Around the charging contacts of a driverless truck, a replaceable face should protect the painted wall when the charger's head lands off centre. Measured from the middle of the contacts, an insulating block 170 mm wide and 90 mm high lies in front of it, held through the wall by two M4 screws 75 mm to each side. Four live screws at 48 V stand out behind the block, 30 mm to the sides and 20 mm up and down, with 12 mm washers; bare metal must stay 8 mm away from them. Cover at least 30 mm of wall on both sides of the block, except where two steel tines are in the way: they begin 110 mm to each side and rise to 30 mm below the middle. 300 trucks are built each year.

Nothing loads this plate but scuffs, so thin sheet will do: DC01, 1.5 mm thick, laser-cut flat and painted. The block's own M4 screws pass through two 4.5 mm holes and clamp it to the wall, so a worn plate is changed without extra fastenings.

The live screws decide the opening. Their washers reach 36 mm to the side and 26 mm up, and a 96 × 70 mm cut-out keeps 12 and 9 mm of air around them.

The plate is 254 mm wide, which covers 42 mm of wall on each side of the block. The tines are in the way lower down, so there it narrows to 216 mm. The step keeps 2 mm from each tine, both beside it and above it. The lower edge is level with the block's, and the upper one stands 9 mm above it.

CAD program (build123d, mm):

```python
"""Charge plate. Origin on the wall's face at the floor, 136 mm below the middle of the contacts; z points up, the front faces -Y."""

from build123d import *

CHARGE_Z, CHARGE_PLATE, CHARGE_PLATE_T = 136, (254, 95, 190), 1.5
CHARGE_BLOCK = (170, 90, 14)
BAR_PITCH = 40
BAR_STUDS = 60
BLOCK_SCREWS = 150
BLADE_X = 160
BLADE_W = 100
HEEL_Z = 106
CLEAR = {3: 3.4, 4: 4.5, 5: 5.5, 6: 6.6, 8: 9, 10: 11, 12: 13}
CUT = Mode.SUBTRACT


def span(middle, size):
    return middle - size / 2, middle + size / 2


def shape(points):
    """A closed outline in the sketch; a third number rounds that corner."""
    area = sum(a[0] * b[1] - b[0] * a[1] for a, b in zip(points, [*points[1:], points[0]]))
    face = Face(Wire.make_polygon([p[:2] for p in (points if area > 0 else points[::-1])]))
    for x, y, *r in points:
        if r:
            face = face.fillet_2d(r[0], [face.vertices().sort_by_distance((x, y, 0))[0]])
    return face


def both_sides(half):
    """An outline completed by its mirror image across u = 0."""
    return [*half, *[(-p[0], *p[1:]) for p in half[::-1]]]


BLOCK_HOLES = [(x, CHARGE_Z) for x in span(0, BLOCK_SCREWS)]

half, low, high = CHARGE_PLATE[0] / 2, CHARGE_Z - CHARGE_BLOCK[1] / 2, CHARGE_PLATE[2]
clear = BLADE_X - BLADE_W / 2 - 2
with BuildPart() as plate:
    with BuildSketch(Plane.XZ):
        add(shape(both_sides([(clear, low, 2), (clear, HEEL_Z + 2, 2), (half, HEEL_Z + 2, 2), (half, high, 4)])))
        with Locations((0, CHARGE_Z)):
            RectangleRounded(BAR_STUDS + 36, BAR_PITCH + 30, 6, mode=CUT)
        with Locations(*BLOCK_HOLES):
            Circle(CLEAR[4] / 2, mode=CUT)
    extrude(amount=CHARGE_PLATE_T)

result = plate.part
```
